- Closes the top of a catheter cartridge, over four sliders that pull the steering wires.
- Datum: x from the cartridge's front face, y from its middle, z from 0.15 above the sliders.
- Fits between a front plate ending at x 4 and a rear cap starting at x 92, whose tops are at z 8, and side pieces at y ±19.6, whose rounded tops are at z 7.7 there and fall away outward.
- Over each slider (y ±5.5, ±16.5) lies a spring, 3.5 across and 19 long, from x 50.5 to 69.5. It stands up to z 2.05 and must push the slider back to the middle from either side.
- Front plate: M2 screws at y 0 and ±11, z 4. Rear cap: 2 mm pins at y ±11, z 3.
- A 2 mm tube rises along y 0 to z 1.5 at the rear. It ends in a flange 12 wide, x 90 to 92, top at z 5, which must not turn or move forward when a syringe is fitted by hand.
- 20 needed yearly.

The lid does three jobs from its underside: it keeps the sliders down, gives the springs their fixed ends and holds the flange. A block of 6061, 88 × 39.1 × 8 mm, is thick enough for M2 threads in its front edge and pinholes in its rear.

Four pockets, 19 × 3.7 mm and 2.2 mm deep, take the upper part of the springs. A spring needs square ends to push on, and a round cutter leaves corners. So two grooves, 2.4 mm wide, are milled right across the lid at the pockets' ends and clear all eight ends in two passes.

From there a 3 mm groove runs rearward for the rising tube. At the rear edge a seat 5.1 mm deep takes the flange with 0.1 mm of play above and in front: its flat roof stops twisting, and its front wall takes the push of a syringe. With 0.05 mm free at each side, the lid drops in between the side pieces. As drawn, its long upper edges stand 0.3 mm above their rounded tops, where a hand grips the cartridge: they need a 0.3 mm chamfer before the lid is made.

The part in CadQuery (millimetres):

```python
"""Cartridge lid. Here z = 0 is the catheter's axis, 6 below the lid's underside, from which the brief counts."""

import cadquery as cq

LANE_PITCH = 11
FINGER_X = 57
LANES = [(k - 1.5) * LANE_PITCH for k in range(4)]  # wires to the near side, up, down and to the far side
CARTRIDGE_L = 100
CARTRIDGE_HALF = 29
CARTRIDGE_TOP = 14
FRONT_T, REAR_T, LID_T = 4, 8, 8
SIDE_L = CARTRIDGE_L - FRONT_T - REAR_T
SLIDER_W = 6
SLIDER_PLAY = 0.1
SPRING_D = 3.5
SPRING_L = 19
SPRING_X = -6.5
SPRING_ROOF = 2.2
CROSS_GROOVE = 2.4
SIDE_Y = LANES[-1] + SLIDER_W / 2 + SLIDER_PLAY
LID_Z = CARTRIDGE_TOP - LID_T / 2
LID_SCREWS = [(y, LID_Z) for y in (-11, 0, 11)]
LID_PIN_Y = 11
BED_PIN_Y = 16.5
CAP_PIN_SEAT = 4
CAP_PINS = [(s * y, z) for y, z in ((LID_PIN_Y, LID_Z - 1), (BED_PIN_Y, 0)) for s in (-1, 1)]
LUER_Z = 6.5
LUER_FLANGE = (2, 12, 9)
LINER_GROOVE_W, FLANGE_PLAY, FLANGE_SEAT_R = 3, 0.1, 1.6  # in the lid
PITCH = {1.6: 0.35, 2: 0.4, 3: 0.5, 4: 0.7, 6: 1}
CAP_PIN_PRESS = 0.02


def tapped(part, face, points, d, depth):
    """A blind thread with its core hole three pitches deeper."""
    return (
        part.copyWorkplane(face)
        .pushPoints(points)
        .circle(d / 2)
        .cutBlind(depth)
        .pushPoints(points)
        .circle((d - PITCH[d]) / 2)
        .cutBlind(depth + 3 * PITCH[d])
    )


SPRING_ENDS = (FINGER_X + SPRING_X, FINGER_X + SPRING_X + SPRING_L)
LUER_X = FRONT_T + SIDE_L - LUER_FLANGE[0]
FLANGE_SEAT_X, FLANGE_SEAT_W = LUER_X - FLANGE_PLAY, LUER_FLANGE[1] + 2 * FLANGE_SEAT_R
FLANGE_SEAT_DEPTH = LUER_Z + LUER_FLANGE[2] / 2 + FLANGE_PLAY - CARTRIDGE_TOP + LID_T

underside = cq.Workplane("XY", origin=(0, 0, CARTRIDGE_TOP - LID_T))
front = cq.Workplane("YZ", origin=(FRONT_T, 0, 0))
rear = cq.Workplane("YZ", origin=(FRONT_T + SIDE_L, 0, 0))

lid = cq.Workplane("XY", origin=(FRONT_T, 0, CARTRIDGE_TOP - LID_T)).box(
    SIDE_L, 2 * (SIDE_Y - 0.05), LID_T, centered=(False, True, False)
)

# the springs' windows; the cross grooves give them square ends
lid = (
    lid.copyWorkplane(underside)
    .pushPoints([(sum(SPRING_ENDS) / 2, y) for y in LANES])
    .rect(SPRING_L, SPRING_D + 0.2)
    .cutBlind(SPRING_ROOF)
    .pushPoints([(SPRING_ENDS[0] + CROSS_GROOVE / 2, 0), (SPRING_ENDS[1] - CROSS_GROOVE / 2, 0)])
    .rect(CROSS_GROOVE, 2 * CARTRIDGE_HALF)
    .cutBlind(SPRING_ROOF)
    # the way of the working channel
    .pushPoints([((SPRING_ENDS[1] + CARTRIDGE_L - CROSS_GROOVE) / 2, 0)])
    .rect(CARTRIDGE_L - SPRING_ENDS[1] + CROSS_GROOVE, LINER_GROOVE_W)
    .cutBlind(SPRING_ROOF)
)

# the Luer's flange lies in this seat, which takes a fitting's push and twist
flange_seat = (
    cq.Workplane("XY", origin=(FLANGE_SEAT_X, 0, CARTRIDGE_TOP - LID_T))
    .box(REAR_T, FLANGE_SEAT_W, FLANGE_SEAT_DEPTH, centered=(False, True, False))
    .edges("|Z")
    .fillet(FLANGE_SEAT_R)
)
lid = lid.cut(flange_seat)

lid = tapped(lid, front, LID_SCREWS, 2, 5)
lid = (
    lid.copyWorkplane(rear)
    .pushPoints(CAP_PINS[:2])
    .circle((2 - CAP_PIN_PRESS) / 2)
    .cutBlind(-CAP_PIN_SEAT)
)

result = lid
```
